Eighty of these sheets, glued together, make the 40 mm long stator core of a servomotor, which comes to 160,000 a year. The rotor inside has 8 magnet poles, measures 62 mm over its band and turns at 3,000 rpm. Outside, the core is bonded into a 108 mm bore, from which a 4 mm pin stands 1.6 mm inwards to set the angle. Twelve coils of 0.8 mm wire, 80 turns each, are wound straight onto the core by a needle that needs a 2.5 mm lane, over slot liners 0.25 mm thick. Neighbouring sheets must not conduct into each other.

Eight poles at 3,000 rpm make a field of 200 Hz, so the core must be thin, insulated sheet. M400-50A at 0.5 mm gives 80 sheets in 40 mm. At 160,000 a year they come from a progressive die, and a phosphate coat insulates them.

The bore is 63.4 mm, which leaves a 0.7 mm air gap. Twelve slots give one tooth to each coil. The teeth have parallel flanks 9 mm apart, so the flux density stays even along them. The slots open 2.5 mm wide for the winding needle and reach out to a radius of 48.5 mm. Behind them 5.45 mm of iron remains. Neighbouring teeth peak a third of a cycle apart, so this iron carries up to 1/√3 of a tooth's peak flux, which needs 9 / √3 = 5.2 mm.

The outside is 107.9 mm, which leaves 0.05 mm all round for adhesive. A notch 4.1 mm wide and 1.75 mm deep takes the pin. It lies behind a tooth, where the iron is deepest. From its corners to the nearest slots 4.6 mm remains, so the flux density there peaks about 13% above that in the teeth, but only over a few millimetres.

CAD program (CadQuery, mm):

```python
"""Stator lamination."""

import math
import cadquery as cq

STATOR_D = 108
SLOTS, LAMINATION, STATOR_BORE, TOOTH_W, SLOT_FROM, SLOT_TO, SLOT_MOUTH = 12, 0.5, 63.4, 9, 34, 48.5, 2.5
LAMINATION_D = STATOR_D - 0.1
STACK_PIN = (4, 10)
NOTCH_DEEP = 1.75


def polar(r, degrees):
    return r * math.cos(math.radians(degrees)), r * math.sin(math.radians(degrees))


def slot_outline():
    """One winding slot, between two teeth with parallel flanks, open toward the bore."""
    half = 180 / SLOTS
    points = [(STATOR_BORE / 2 - 1, SLOT_MOUTH / 2), (STATOR_BORE / 2 + 1, SLOT_MOUTH / 2)]
    points += [polar(r, half - math.degrees(math.asin(TOOTH_W / 2 / r))) for r in (SLOT_FROM, SLOT_TO)]
    return [(x, -y) for x, y in points] + [(SLOT_TO, 0)] + points[::-1]


NOTCH_W = STACK_PIN[0] + 0.1

lamination = cq.Workplane("XY").circle(LAMINATION_D / 2).circle(STATOR_BORE / 2).extrude(LAMINATION)

slot = cq.Workplane("XY").polyline(slot_outline()).close().extrude(LAMINATION)
for i in range(SLOTS):
    lamination = lamination.cut(slot.rotate((0, 0, 0), (0, 0, 1), (i + 0.5) * 360 / SLOTS))

notch = cq.Workplane("XY").center(0, -LAMINATION_D / 2).rect(NOTCH_W, 2 * NOTCH_DEEP).extrude(LAMINATION)
lamination = lamination.cut(notch)

result = lamination
```
